A robot's power and signal cables plug in at a cast connector box. Both sockets are to be wired on the bench, on this part, which then closes the window in the box's side. Datum: the window's centre.

- Window: 140 x 100 mm (x, y), corners R8. The flat face round it is 188 x 137 mm.
- Six M5 threads, 11 mm deep: x = -70, 0 and 70, y = +-60.
- Power socket: thread M50 x 1.5, 12 mm long, body 64 mm over its corners.
- Signal socket: thread M25 x 1.5, 12 mm long, body 40 mm over its corners.
- Inside, the cables run on in x to outlets at y = -20 (power, 22 mm thick) and y = 32 (signals, 11 mm).
- Plugs are pushed in and screwed tight by hand, without the part flexing.
- 150 a year.

The plate is a lid that has to hold two fine threads. In mild steel S235, 8 mm thick, each socket gets five turns of thread and needs no nut inside. The thickness also keeps the plate stiff when a plug is screwed tight. It is cut by laser, drilled and tapped in a jig, and zinc plated.

It measures 180 x 136 mm, so it overlaps the window by 20 mm at the ends and 18 mm at the sides and still lies on the box's face. Six 5.5 mm holes meet the given threads.

Each socket sits at the height of its outlet, so the cables run on without a sideways bend: power at (38, -20), signals at (-14, 32). Their centres are 74 mm apart, which leaves about 20 mm between the bodies for fingers. Both threads lie at least 5 mm inside the window's edge, so the sockets' backs pass into the box.

CAD program (FreeCAD, mm):

```python
"""Connector plate."""

import FreeCAD as App
import Part
from FreeCAD import Vector

CLEAR = {4: 4.5, 5: 5.5, 6: 6.6, 8: 9, 10: 11, 12: 13.5, 16: 17.5}


def grid(xs, ys):
    return [(x, y) for x in xs for y in ys]


PORTS = [(-216, -94), (-216, -42)]  # power and signals
BOX_SIDE_AT = (-74, -246)
CONNECTOR_PLATE = 8
CONNECTOR_OUTLINE = (-90, 90, -68, 68, 6)
CONNECTOR_SCREWS = grid((-70, 0, 70), (-60, 60))
SOCKETS = {"power": (38, PORTS[0][1] - BOX_SIDE_AT[0]), "signal": (-14, PORTS[1][1] - BOX_SIDE_AT[0])}

x0, x1, y0, y1, r = CONNECTOR_OUTLINE
plate = Part.makeBox(x1 - x0, y1 - y0, CONNECTOR_PLATE, Vector(x0, y0, 0))
plate = plate.makeFillet(r, [e for e in plate.Edges if e.BoundBox.ZLength > CONNECTOR_PLATE / 2])

holes = [(x, y, CLEAR[5]) for x, y in CONNECTOR_SCREWS]
holes += [(*SOCKETS[name], d) for name, d in (("power", 50), ("signal", 25))]
plate = plate.cut([Part.makeCylinder(d / 2, CONNECTOR_PLATE + 2, Vector(x, y, -1)) for x, y, d in holes])

result = plate
Part.show(result)
```
